- Covers the encoder backup battery and its small circuit board on the rear plate of a welding robot's base.
- Datum: the middle of four M3 threaded holes in the flat plate, on a 68 × 28 mm rectangle, long side level.
- Cell: 14.5 mm diameter, 50.5 mm long, lying level. Its axis is 7.5 mm above the datum and 8.25 mm off the plate. Its clip reaches 15.7 mm above the datum.
- Board: 40 × 13 mm, centred 6 mm to one side and 8.5 mm below the datum. Its leads rise to 15.4 mm off the plate and leave by an 11 mm hole in it, 21 mm to the other side and 8.5 mm below the datum.
- Carries no load but knocks. Dust and some spatter fall on it.
- Comes off whenever the cell is changed.
- 400 a year.

The cell, the board and the lead hole need a room about 53 mm long, 31 mm high and 15.5 mm deep. I make it 54 × 32 × 16 mm, which leaves 0.5 mm over the cell.

At 400 a year a mould for such a plain box is hard to justify, so I print it in PA12 powder. That needs no draft and no tool. Walls and top are 2 mm, enough against knocks, and the outer top edges are rounded by 2 mm.

The screws lie beyond the ends of the room. The foot is therefore a 3 mm flange, 78 × 38 mm, that sticks out 10 mm at each end of the 58 mm box. Its four 3.4 mm holes match the plate's threads, and the screw heads stay outside, where a key reaches them when the cell is due.

The part in build123d (millimetres):

```python
"""Battery cover."""

import math
from build123d import *

CLEAR = {3: 3.4, 4: 4.5, 5: 5.5, 6: 6.6, 8: 9, 10: 11, 12: 13.5, 16: 18}
WAYS = {"+X": (1, 0, 0), "-X": (-1, 0, 0), "+Y": (0, 1, 0), "-Y": (0, -1, 0), "+Z": (0, 0, 1), "-Z": (0, 0, -1)}
ON_FLOOR = (Align.CENTER, Align.CENTER, Align.MIN)


def facing(way, origin=(0, 0, 0)):
    """The plane through origin that looks along way."""
    return Plane(origin, x_dir=(0, 1, 0) if way[1] == "X" else (1, 0, 0), z_dir=WAYS[way])


def grid(way, centre, pitch):
    """The four corners of a bolt pattern."""
    return [tuple(facing(way, centre).from_local_coords((i * pitch[0] / 2, j * pitch[1] / 2, 0))) for i, j in ((-1, -1), (1, -1), (1, 1), (-1, 1))]


def outline(plane, points, radius=0):
    """A polygon on a plane; a third number rounds that corner, else radius does."""
    with BuildSketch(plane) as sketch:
        Polygon(*[p[:2] for p in points], align=None)
        for p in points:
            if r := (p[2] if len(p) > 2 else radius):
                fillet(sketch.vertices().sort_by_distance(p[:2])[0], r)
    return sketch.sketch


def pad(plane, points, height, radius=0, taper=0, mode=Mode.ADD):
    """Extrudes a polygon along the plane's normal."""
    face = outline(plane, points, radius).face()
    if face.normal_at().dot(plane.z_dir) < 0:
        face = -face
    extrude(face, height, taper=taper, mode=mode)


def boss(plane, spots, d, height, taper=0, mode=Mode.ADD):
    """Round bosses or holes that stand on a plane."""
    with Locations(plane), Locations(*spots):
        if taper:
            Cone(d / 2, d / 2 - height * math.tan(math.radians(taper)), height, align=ON_FLOOR, mode=mode)
        else:
            Cylinder(d / 2, height, align=ON_FLOOR, mode=mode)


def rect(x0, x1, y0, y1):
    return [(x0, y0), (x1, y0), (x1, y1), (x0, y1)]


def corners(centre, pitch):
    return [p[:2] for p in grid("+Z", (*centre, 0), pitch)]


BATTERY_PITCH = (68, 28)
BATTERY_SIZE = (58, 38, 18)

w, h, depth = BATTERY_SIZE
with BuildPart() as part:
    pad(Plane.XY, rect(-w / 2 - 10, w / 2 + 10, -h / 2, h / 2), 3, radius=3)
    pad(Plane.XY, rect(-w / 2, w / 2, -h / 2 + 1, h / 2 - 1), depth, radius=3)
    fillet(part.edges().group_by(Axis.Z)[-1], 2)
    pad(Plane.XY, rect(-w / 2 + 2, w / 2 - 2, -h / 2 + 3, h / 2 - 3), depth - 2, radius=1, mode=Mode.SUBTRACT)  # room for the cell and its board
    boss(Plane.XY, corners((0, 0), BATTERY_PITCH), CLEAR[3], 3, mode=Mode.SUBTRACT)

result = part.part
```
